We need a retaining washer for the front of a cam stack in a gear unit. It turns with the stack in grease, at up to 2,000 rpm.

The cam's flat front face is the datum. A 26 mm hub passes through it, and a circlip on the hub has its near face 0.9 mm in front of the datum; the circlip is 1.2 mm thick and its lugs reach radius 16.7. The washer sits between the two with a little play.

A bearing race, 59 mm bore and 63 outside, is pressed on the cam, flush with the datum. The washer must catch it if it creeps forward by 2 mm, but shouldn't touch it in normal running. There is 4 mm of room in front of the datum. Only light axial loads arise. Please plan for 5,000 a year.

One thin sheet can do both jobs if it is dished. The floor lies flat on the cam and under the circlip; the brim stands 1.4 mm forward, clear of the race, and catches it if it creeps that far. At 62.6 mm across, the brim covers nearly the whole face of the race.

The sheet is 0.8 mm thick, which leaves 0.1 mm of play under the circlip. The floor is 45.4 mm across, so the circlip and its lugs lie well inside the dish, and the brim's front ends 2.2 mm from the cam. The step also stiffens the sheet. A 26.2 mm bore slips over the hub.

Brass C260 forms easily and runs kindly against steel if the washer slips. It is blanked from strip, dished and trimmed in a press. The bore is pierced after the dishing, so that forming can't pull it out of round.

The model, in OpenSCAD:

```openscad
// Disc. z = 0 on the face that bears on the cam.

$fn = 192;

hub_d = 26;
disc_d = 62.6;
disc_bore = hub_d + 0.2;
disc_sheet = 0.8;
dish_floor_d = 45.4;
dish_mouth_d = 47.8;
dish_depth = 1.4;
dish_r = 0.8;

dish_angle = atan2(dish_depth, (dish_mouth_d - dish_floor_d) / 2);
bend_steps = 16;

// Points along an arc, from angle a0 to angle a1.
function arc(centre, r, a0, a1) =
    [for (i = [0 : bend_steps])
        let (a = a0 + (a1 - a0) * i / bend_steps)
        centre + r * [cos(a), sin(a)]];

// The disc's rear (lift 0) or front (lift one sheet) surface from the middle out, with its two bends.
function dish_face(lift, inner_r, outer_r) =
    let (
        t = tan(dish_angle / 2),
        out = (disc_sheet - lift) * t,
        foot = [dish_floor_d / 2 + out, lift],
        brow = [dish_mouth_d / 2 + out, lift + dish_depth],
        foot_r = dish_r + disc_sheet - lift,
        brow_r = dish_r + lift
    )
    concat(
        [[inner_r, lift]],
        arc(foot + foot_r * [-t, 1], foot_r, -90, dish_angle - 90),
        arc(brow + brow_r * [t, -1], brow_r, 90 + dish_angle, 90),
        [[outer_r, lift + dish_depth]]
    );

function reversed(points) = [for (i = [len(points) - 1 : -1 : 0]) points[i]];

module disc() {
    rear = dish_face(0, disc_bore / 2, disc_d / 2);
    front = dish_face(disc_sheet, disc_bore / 2, disc_d / 2);
    rotate_extrude()
        polygon(concat(rear, reversed(front)));
}

disc();
```
